- Job: the backbone of a wall-climbing robot. It joins two wheel drives, the deck and the side brackets.
- Datum: centre of the face that carries the drives; x across, y towards the deck, depth to the rear.
- Drives: feet 29 wide and 100 high, centred at x ±85.5. Each has M8 threads at y ±14 and ±40, and 6 mm dowels at y ±27.
- Two motors, 60 mm square, pass through side by side, centred at x ±33, y 0.
- Deck: lies at y 50. M6 screws at x ±115, ±184 and ±260 and 6 mm dowels at x ±150, all 13 deep from the datum face.
- Ribs: meet the rear face, 20 deep, at x ±106, with M5 threads at y 10 and 40.
- Wheels: 90 in radius, on an axle at y 0, 95 in front of the datum face. From x ±102 outward their tyres turn 5 mm clear of that face.
- Side brackets: at x ±288, M6 screws at y 20 and 39, 10 deep.
- Loads: 120 N m from each drive about the x axis; up to 6 kN from the deck in a fall.
- Low mass matters. 40 a year.

Alignment decides the process. The drives' face and its dowel holes are milled in one set-up from 6061-T6 plate, 576 x 100 x 20 mm, so both drives stand in line. Edge threads follow in a jig.

The motors together are 126 x 60 mm. A 134 x 68 window leaves 4 mm all round.

A drive's 120 N m over its outer screws, 80 mm apart, is 1.5 kN, which an M8 carries easily. The 51 mm of solid plate between the windows backs each foot and takes the rib screws. Their heads sink 5.5 mm into the drives' face, out of the tyres' way.

Four more windows of 70 x 68 save mass. They sit 6 mm below centre, which leaves 22 mm under the deck's edge. The M6 holes there are 16 deep with their drill run-out, so 6 mm remains. The 22 mm ends keep the same 6 mm behind the brackets' threads.

The part in CadQuery (millimetres):

```python
"""Cross beam. z points to the rear, from the face that carries the drives."""

import cadquery as cq

PITCH = {3: 0.5, 4: 0.7, 5: 0.8, 6: 1.0, 8: 1.25, 10: 1.5, 12: 1.75}
CLEARANCE = {3: 3.4, 4: 4.5, 5: 5.5, 6: 6.6, 8: 9.0, 10: 11.0, 12: 13.0}
COUNTERBORE = {4: 8.0, 5: 9.5}
LEAD_IN = 0.5
SLIP = 0.04  # play of the drives' dowels, added to their holes
PIN_PRESS = 0.02  # the hole for an m6 pin is reamed so much under size
SIDES = (-1, 1)


def both_sides(*points):
    return [(side * x, y) for side in SIDES for x, y in points]


FRONT_Y = 100
DECK_Z = 140
CROSS_L, CROSS_T, CROSS_H = 576, 20, 100  # cross beam
MOTOR_WINDOW, CROSS_WINDOW, CROSS_WINDOWS = (134, 68), (70, 68), both_sides((153, -6), (231, -6))
RIB_X = 106
RIB_ROOT_HOLES = (10, 40)
RIB_SUNK = 5.5
DECK_BOLT_Y, DECK_DOWEL = 87, (6, 16)
DECK_BOLTS = both_sides(*[(x, DECK_BOLT_Y) for x in (115, 184, 260)])
DECK_DOWELS = both_sides((150, DECK_BOLT_Y))
RIB_ROOT_BOLTS = both_sides(*[(RIB_X, DECK_Z - d) for d in RIB_ROOT_HOLES])  # x, and height above the tank wall; the beam's centre is at WHEEL_R
CHEEK_BOLTS = [(FRONT_Y - CROSS_T / 2, z) for z in (110, 129)]  # place from rear to front, with the drives' face at FRONT_Y, and height above the tank wall
WHEEL_R = 90
GEARBOX_X = 33
GEARBOX_W = 60
LID_X = GEARBOX_X + GEARBOX_W / 2
LID_T = 8
HOUSING_X = LID_X + LID_T
HOUSING_T = 29
FOOT_BOLTS = (-40, -14, 14, 40)
FOOT_DOWELS = (-27, 27)
DOWEL_D = 6
FOOT_X = HOUSING_X + HOUSING_T / 2


def pointed_hole(d, depth):
    """A drilled hole with its mouth at the origin, running along -y."""
    return (
        cq.Workplane("XY")
        .polyline([(0, 0), (d / 2, 0), (d / 2, -depth), (0, -depth - 0.3 * d)])
        .close()
        .revolve(360, (0, 0, 0), (0, 1, 0))
    )


def tap(face, points, m, depth):
    """Blind threads, drilled two pitches deeper; the normal of face points into the part."""
    thread = face.pushPoints(points).circle(m / 2).extrude(depth)
    core = face.pushPoints(points).circle((m - PITCH[m]) / 2).extrude(depth + 2 * PITCH[m])
    return thread.union(core)


beam = cq.Workplane("XY").box(CROSS_L, CROSS_H, CROSS_T, centered=(True, True, False))

# windows
beam = beam.cut(cq.Workplane("XY").rect(*MOTOR_WINDOW).extrude(CROSS_T).edges("|Z").fillet(8))
beam = beam.cut(
    cq.Workplane("XY").pushPoints(CROSS_WINDOWS).rect(*CROSS_WINDOW).extrude(CROSS_T).edges("|Z").fillet(10)
)

# the drives' face, seen from the front: its local y points down
front = cq.Workplane(cq.Plane(origin=(0, 0, 0), xDir=(1, 0, 0), normal=(0, 0, -1)))
beam = (
    beam.copyWorkplane(front)
    .pushPoints(both_sides(*[(FOOT_X, y) for y in FOOT_BOLTS]))
    .hole(CLEARANCE[8])
)
beam = (
    beam.copyWorkplane(front)
    .pushPoints(both_sides(*[(FOOT_X, y) for y in FOOT_DOWELS]))
    .cskHole(DOWEL_D + SLIP, DOWEL_D + SLIP + 2 * LEAD_IN, 90)
)
beam = (
    beam.copyWorkplane(front)
    .pushPoints([(x, WHEEL_R - z) for x, z in RIB_ROOT_BOLTS])
    .cboreHole(CLEARANCE[5], COUNTERBORE[5], RIB_SUNK)
)

# top face, under the deck
top = cq.Workplane("XZ", origin=(0, CROSS_H / 2, 0))
beam = beam.cut(tap(top, [(x, FRONT_Y - y) for x, y in DECK_BOLTS], 6, 14))
dowel_hole = pointed_hole(DECK_DOWEL[0] - PIN_PRESS, DECK_DOWEL[1] - 4)
for x, y in DECK_DOWELS:
    beam = beam.cut(dowel_hole.translate((x, CROSS_H / 2, FRONT_Y - y)))

# ends, at the cheeks
for side in SIDES:
    end = cq.Workplane(cq.Plane(origin=(side * CROSS_L / 2, 0, 0), xDir=(0, 1, 0), normal=(-side, 0, 0)))
    beam = beam.cut(tap(end, [(z - WHEEL_R, -side * (FRONT_Y - y)) for y, z in CHEEK_BOLTS], 6, 14))

result = beam
```
